This part is the measuring spring of a 0 to 1 MPa dial gauge: pressure inside it must move its free end. Positions are from the dial centre, seen from the front, x right, y up, angles anticlockwise from x.

- **Inlet end:** a socket slot, 16.2 mm along the gauge's depth and 4.2 mm wide. Its blind end is centred at (-6.4, -31.9); it opens toward 158 degrees and holds about 5 mm of length.
- **Free end:** at (31.0, 8.8), pointing toward -67 degrees. A cap 4.3 mm wide inside laps it by 2.9 mm. The cap's eye, 5.1 mm further on, must move about 3.9 mm at 1 MPa.
- **Room:** over the top of the dial centre, between 11 and 46 mm from it, 19 mm deep.

A stop holds the free end from 1.2 MPa; surges reach 1.3 MPa. Media are water, air and mineral oil, surroundings -60 to +60 °C. 60,000 a year.

A flat oval tube bent to a C does this without any other moving part: pressure rounds the section, and the C opens.

The section is 16 x 4 mm outside, which leaves 0.1 mm for solder all round in the slot. The wall is 0.5 mm. One bend of 225 degrees at a mean radius of 32 mm joins the two ends, so the tube is rolled at a single setting. The ends stay straight, 6 mm at the socket and 4 mm at the cap, so that the solder gap stays even in the straight slot and cap.

I estimate that 1 MPa opens the C by 5 degrees. The eye lies 44.2 mm from the point about which the end swings, so it moves 44.2 x 0.0873 = 3.9 mm. The stress is then about 220 MPa, and in proportion 290 MPa at 1.3 MPa. These figures need testing.

Phosphor bronze is springy, solders well and suits the media. The tube is stress relieved after rolling, so that its zero does not drift.

The part in OpenSCAD (millimetres):

```openscad
// Bourdon tube. The origin is the dial centre, at half the tube's depth; z points to the front.
// Turned 248 degrees anticlockwise about z, the part stands as in the gauge.

$fn = 192;

TUBE_R = 32;
TUBE_W = 4;
TUBE_H = 16;
TUBE_WALL = 0.5;
TUBE_ARC = 225;
ROOT_L = 6;
TIP_L = 4;
eps = 0.01;

module slot(h, w) {
    hull()
        for (s = [-1, 1])
            translate([0, s * (h - w) / 2])
                circle(d = w);
}

module section() {
    translate([TUBE_R, 0])
        difference() {
            slot(TUBE_H, TUBE_W);
            slot(TUBE_H - 2 * TUBE_WALL, TUBE_W - 2 * TUBE_WALL);
        }
}

module tube() {
    // root
    translate([0, ROOT_L, 0])
        rotate([90, 0, 0])
            linear_extrude(ROOT_L + eps)
                section();

    rotate([0, 0, -TUBE_ARC]) {
        // arc
        rotate_extrude(angle = TUBE_ARC)
            section();

        // tip
        translate([0, eps, 0])
            rotate([90, 0, 0])
                linear_extrude(TIP_L + eps)
                    section();
    }
}

tube();
```
